- Four ribs per aircraft, 160 a year, each tying two spars to the skins of a centre wing.
- Datum: y aft from a point 128 mm behind the wing's nose, z up from the chord line.
- Section: NACA four-digit, chord 290 mm, 14% thick, 3% camber, thickened evenly from nothing at the nose to 2.6 mm at the trailing edge, with 0.5 mm skins bonded on. The skins' outside lies 0.12 mm over this outline.
- A hollow nose strip reaches back to y = −116, with 0.85 mm walls inside the skins. The strip in the trailing edge starts at y = 154.
- Front spar: 25 mm square tube, middle at y = −20, underside at z = −3. Rear spar: 15 mm square, middle at y = 60, underside at z = −3.
- A cable passes at y = 20, z = 9, in a grommet for a 16 mm hole.
- Load: up to 145 N·m of twist, from the spars into the skins.

The rib turns a twist in the spars into shear round the skins. With 8,100 mm² enclosed, 145 N·m gives 9 N/mm along the rib's edge. A 3 mm edge puts 3 MPa on the glue; a 1 mm sheet would put 9 on it. So the glue's width sets the thickness, and the metal has plenty in hand.

The outline follows the skins' inside, less a glue line. At the front a slimmer tongue reaches into the nose strip, so that the strip is held too. The rib ends at y = 135, short of the thin tail of the section.

Both spars pass through square windows with 0.2 mm of play. Besides the 16 mm cable hole there are seven round holes of 10 to 28 mm, which save weight where the web is deep. The 6061 plate is cut by laser, tumbled to take off the burrs, and anodised for bonding.

CAD program (build123d, mm):

```python
"""Centre rib. Passes the spars' torque to the skins."""

import math
from collections import namedtuple
from build123d import *

CUT = Mode.SUBTRACT
BOND, PLAY = 0.12, 0.2  # a glue line, and the play of a glued tube or tab in its hole
RIM = 0.12  # the skins' outside lies this far over the section's outline
NOSE_Y = -128
CHORD = 290
WING_THICK, WING_CAMBER, EDGE = 0.14, 0.03, 1.3  # shares of the chord; half thickness of the trailing edge
SKIN = 0.95
CENTRE_SKIN = 0.5
NOSE_STRIP = (4, 12)
NOSE_STRIP_WALL = 0.85
SPAR = 25
SPAR_Y = -20
REAR_SPAR = 15
REAR_SPAR_Y = 60
SPAR_Z = -3
WAY_Y, WAY_Z, WAY_D = 20, 9, 16  # cable way through the ribs
CENTRE_RIB_T = 3
CORE_TAIL = 135
Foil = namedtuple("Foil", "nose chord thick camber edge")
ROOT_FOIL = Foil(NOSE_Y, CHORD, WING_THICK, WING_CAMBER, EDGE)


def foil_point(foil, s, side, inset=0):
    """y and z at the share s of the chord, on the upper (1) or lower (-1) face of a NACA four-digit section."""
    def outside(s):
        half = 5 * foil.thick * (0.2969 * math.sqrt(s) - 0.126 * s - 0.3516 * s**2 + 0.2843 * s**3 - 0.1036 * s**4)
        mean = foil.camber * (1 - ((s - 0.4) / (0.4 if s < 0.4 else 0.6)) ** 2)
        return Vector(foil.nose + s * foil.chord, (mean + side * half) * foil.chord + side * foil.edge * s)
    along = (outside(s + 1e-6) - outside(s)).normalized() if s else Vector(0, side)
    point = outside(s) + Vector(along.Y, -along.X) * side * inset
    return point.X, point.Y


def foil_side(foil, x, side, inset=0, start=None, end=None, lift=0, square=False):
    """One face of a section as a curve at x, from the nose or start to the trailing edge or end. Its ends lie upright under the outline's, or square to it."""
    first = 0 if start is None else math.sqrt((start - foil.nose) / foil.chord)
    last = 1 if end is None else math.sqrt((end - foil.nose) / foil.chord)
    points = [foil_point(foil, (first + (last - first) * k / 14) ** 2, side, inset) for k in range(15)]
    if not square:
        points[0] = (points[0][0] if start is None else start, points[0][1])
        points[-1] = (foil.nose + foil.chord if end is None else end, points[-1][1])
    return Edge.make_spline([Vector(x, y, z + side * lift) for y, z in points], parameters=list(range(15)))


def closed(a, b):
    """Two curves that run the same way, joined at both ends."""
    links = [Edge.make_line(a @ t, b @ t) for t in (0, 1) if ((a @ t) - (b @ t)).length > 1e-6]
    return Wire([a, *links, b])


def foil_wire(foil, x=0, inset=0, start=None, end=None):
    return closed(*(foil_side(foil, x, side, inset, start, end) for side in (1, -1)))


def foil_face(foil, inset=0, start=None, end=None):
    """The section as a sketch in y and z."""
    return Plane.YZ.to_local_coords(Face(foil_wire(foil, 0, inset, start, end)))


INSIDE, CENTRE_INSIDE = (skin + BOND - RIM for skin in (SKIN, CENTRE_SKIN))  # ribs and tongues lie this far under the wing's outline
NOSE_STRIP_END = NOSE_Y + NOSE_STRIP[1]


def rib(outline, thickness, windows, holes):
    """Windows are (y0, y1, z0, z1), holes (y, z, d).."""
    with BuildPart() as part:
        with BuildSketch(Plane.YZ):
            add(outline)
            for y0, y1, z0, z1 in windows:
                with Locations(((y0 + y1) / 2, (z0 + z1) / 2)):
                    Rectangle(y1 - y0 + PLAY, z1 - z0 + PLAY, mode=CUT)
            for y, z, d in holes:
                with Locations((y, z)):
                    Circle(d / 2, mode=CUT)
        extrude(amount=thickness / 2, both=True)
    return part.part


SPAR_WINDOW, REAR_SPAR_WINDOW = ((y - size / 2, y + size / 2, SPAR_Z, SPAR_Z + size) for y, size in ((SPAR_Y, SPAR), (REAR_SPAR_Y, REAR_SPAR)))


def centre_section(end):
    """The room in the centre wing from inside its nose strip to end."""
    with BuildSketch(mode=Mode.PRIVATE) as outline:
        add(foil_face(ROOT_FOIL, CENTRE_INSIDE, NOSE_STRIP_END + PLAY, end))
        add(foil_face(ROOT_FOIL, CENTRE_INSIDE + NOSE_STRIP_WALL + PLAY, end=NOSE_STRIP_END + 1))
    return outline.sketch


holes = [(WAY_Y, WAY_Z, WAY_D), (-108, 3, 16), (-83, 6, 24), (-53, 8, 28), (2, 9, 10), (41, 8, 14), (82, 6, 16), (102, 5, 12)]

result = rib(centre_section(CORE_TAIL), CENTRE_RIB_T, [SPAR_WINDOW, REAR_SPAR_WINDOW], holes)
```
